- A fixed abutment for the M6 screw that pushes a sliding drive plate toward its rack, and backs it up afterwards.
- Measured from the pinion axis on the flat seat: the plate's rear edge lies at 55 mm and moves 3.5 mm each way. The seat ends at 87 mm or more.
- The plate is 12 mm thick. The screw should meet its edge near mid-height, at the middle of its length.
- The seat has two M5 threads, 26 mm apart, 71 mm from the axis.
- At worst, the teeth push the plate back against the screw with 1.25 kN.
- The screw is turned from behind and locked with a thin nut.
- Make 360 a year.

A small bar of bright S235 does this: 40 mm long, 16 mm deep and 14 mm high, sawn to length, so only holes remain to be made. Its front face stands 63 mm from the axis, 4.5 mm clear of the plate at its rearmost setting.

The M6 thread runs right through the 16 mm depth, 7 mm above the seat, and so meets a 12 mm plate close to its middle. Keeping it low also keeps the tipping moment small: 1250 N x 7 mm = 8.8 N m. Over the 8 mm from the screws to the block's rear edge, that pulls 550 N on each M5, far below its clamping force.

The two 5.5 mm holes lie 13 mm to either side, which leaves 7 mm of steel between them and the thread. All three are drilled in a jig. The block is blackened, as paint would clog the thread.

The part in build123d (millimetres):

```python
"""Jack block. The origin is the middle of its underside, on the seat, 71 mm behind the pinion axis; +Y points away from the rack."""

from build123d import *

JACK = (40, 16, 14)
CLEARANCE = {4: 4.5, 4.2: 4.5, 5: 5.5, 6: 6.6, 8: 9, 10: 11}
UP = (0, 0, 1)
BACK = (0, 1, 0)
CUT = Mode.SUBTRACT


def row(count, pitch, middle=0):
    return [middle + (k - (count - 1) / 2) * pitch for k in range(count)]


def span(middle, size):
    return middle - size / 2, middle + size / 2


def at(origin, z=UP, x=None):
    return Location(Plane(origin, x_dir=x, z_dir=z))


def block(x, y, z, mode=Mode.ADD):
    with Locations(tuple(sum(side) / 2 for side in (x, y, z))):
        Box(*(abs(b - a) for a, b in (x, y, z)), mode=mode)


def rods(points, way, d, length, mode=Mode.ADD):
    with Locations(*[at(p, way) for p in points]):
        Cylinder(d / 2, length, align=(Align.CENTER, Align.CENTER, Align.MIN), mode=mode)


with BuildPart() as jack:
    block(span(0, JACK[0]), span(0, JACK[1]), (0, JACK[2]))
    rods([(x, 0, 0) for x in row(2, JACK[0] - 14)], UP, CLEARANCE[5], JACK[2], CUT)
    rods([(0, -JACK[1] / 2, JACK[2] / 2)], BACK, 6, JACK[1], CUT)

result = jack.part
```
